Two of these a year each carry a stepper motor, with a wheel on its shaft, on the frame of a small indoor robot. The motor's rear face is 42 mm square with 3.5 mm corner chamfers and has holes for M3 on a 31 mm square about the axis: the front two are free for screws 45 mm long that come from behind, and in the rear two sit screw heads 5.6 mm across and 2.4 mm high. A battery slides past 6.2 mm behind that face and needs guiding, the frame plate's top is 26 mm below the axis, with a wing 34 mm long and 2 mm thick and 3.4 mm holes 9 mm fore and aft of the axis, 3 mm behind the motor's face, and up to 7.4 N acts upward on the wheel 45.5 mm in front of it.

The gap between motor and battery suits a 6 mm plate, which guides the battery with 0.2 mm of play. I cut the outline from 6061 on the laser and mill the seat afterwards, since the seat decides whether the wheel stands square.

Two horns straddle the wing in a notch of 34.2 mm and locate the part fore and aft. Two M3 threads, 8 mm deep, enter from the seat. The wheel's moment about the foot's inner edge is 7.4 × 51.5 = 381 N mm; with 3 mm from that edge to the screw line, the screws must clamp with 127 N in all, which is easy.

The motor's free holes are countersunk to 6.9 mm, so no head stands in the battery's way. Doing this on both faces lets one part serve left and right. The rear holes are 6 mm and take the motor's screw heads. A 30 mm window removes 11 g.

CAD program (CadQuery, mm):

```python
"""Cheek. The heads of the motor's tie screws locate in the rear holes. Countersunk on both faces, it serves either side."""

import cadquery as cq

wheel_d = 72
axle_z = wheel_d / 2
lead_in = 0.5
motor_w = 42
motor_corner = 3.5
motor_top = axle_z + motor_w / 2
screw_pitch, screw_d, screw_hole = 31, 3, 3.4
sheet_t, floor_z = 2, 8
deck_z = floor_z + sheet_t
cheek_t, cheek_window_d, tie_head_hole = 6, 30, 6
wing_w = 34
wing_play = 0.2
cheek_screw_pitch = 18
cheek_thread_l = 8
cheek_core_d = 2.5
cheek_core_l = 10
sunk_head, head_sink = 2.24, 0.1  # ISO 10642: the head across, in diameters; it lies so far under the face


def countersink_d(d):
    return sunk_head * d + 2 * head_sink


def cheek_outline(spare=0):
    """y = 0 is the seat. Two horns straddle the frame plate's wing, and their inner faces bear on the plate's edge fore and aft of it; spare is left in the notch for milling."""
    side, top = motor_w / 2, motor_top - deck_z
    notch = (wing_w + wing_play) / 2 - spare
    lead = lead_in + spare
    half = [
        (notch, -spare),
        (notch, -sheet_t + lead),
        (notch + lead, -sheet_t),
        (side, -sheet_t),
        (side, top - motor_corner),
        (side - motor_corner, top),
    ]
    return (
        cq.Workplane("XY")
        .polyline(half + [(-x, y) for x, y in reversed(half)])
        .close()
        .moveTo(0, axle_z - deck_z)
        .circle(cheek_window_d / 2)
    )


def cheek_holes(way):
    """The motor's front (-1) or rear (1) pair."""
    return [(way * screw_pitch / 2, axle_z - deck_z + up * screw_pitch / 2) for up in (-1, 1)]


cheek = cheek_outline().extrude(cheek_t / 2, both=True)

cheek = (
    cheek.copyWorkplane(cq.Workplane("XY", origin=(0, 0, cheek_t / 2)))
    .pushPoints(cheek_holes(1))
    .hole(tie_head_hole)
)

for face in (-1, 1):
    plane = cq.Plane(origin=(0, 0, face * cheek_t / 2), xDir=(1, 0, 0), normal=(0, 0, face))
    cheek = (
        cheek.copyWorkplane(cq.Workplane(plane))
        .pushPoints([(x, face * y) for x, y in cheek_holes(-1)])
        .cskHole(screw_hole, countersink_d(screw_d), 90)
    )

cheek_screws = [(-cheek_screw_pitch / 2, 0), (cheek_screw_pitch / 2, 0)]
cheek = (
    cheek.copyWorkplane(cq.Workplane("XZ"))
    .pushPoints(cheek_screws)
    .hole(cheek_core_d, cheek_core_l)
    .copyWorkplane(cq.Workplane("XZ"))
    .pushPoints(cheek_screws)
    .cskHole(screw_d, screw_hole, 90, cheek_thread_l)
)

result = cheek
```
